Make the friction surface for a swivel that holds a treatment head by hand setting alone. The head's weight turns the swivel with up to 1 N m, and we want at least three times that in hand, so that a brushing sleeve doesn't shift it.

Two aluminium faces stand opposite each other, pressed together through your part by a 515 N spring. The fixed face is a plate 68 across. It has a stop slot that reaches out to radius 23 and must stay open. The turning face is flat out to radius 32.5. The gap may be up to 1.2 mm. The swivel turns 90° each way, dry, at room temperature, and should move smoothly without grease. We take 6,000 a year.

With the spring's force given, torque comes from friction and radius, so the ring lies as far out as the turning face allows: 64 across, 0.5 inside the flat's edge. Its bore of 54 stays well clear of the stop slot.

Phenolic laminate runs dry on aluminium with a friction of about 0.3. The mean radius is 29.5, so the ring holds 0.3 x 515 x 0.0295 = 4.6 N m, over four times the load. The pressure is 515 N on 927 mm², or 0.56 MPa, which is low and keeps wear slow.

It is a plain ring 1 mm thick, bonded to the fixed plate, so it needs no holes or keys. Slices turned from laminate tube waste less than rings cut from sheet, where the middle is thrown away.

The part in FreeCAD (millimetres):

```python
"""Swivel lining."""

import FreeCAD as App
import Part
from FreeCAD import Vector

LINING_T = 1

SWIVEL_LINING = (64, [(0, 0, 54)])

diameter, holes = SWIVEL_LINING
result = Part.makeCylinder(diameter / 2, LINING_T)
for x, y, d in holes:
    result = result.cut(Part.makeCylinder(d / 2, LINING_T, Vector(x, y, 0)))

Part.show(result)
```
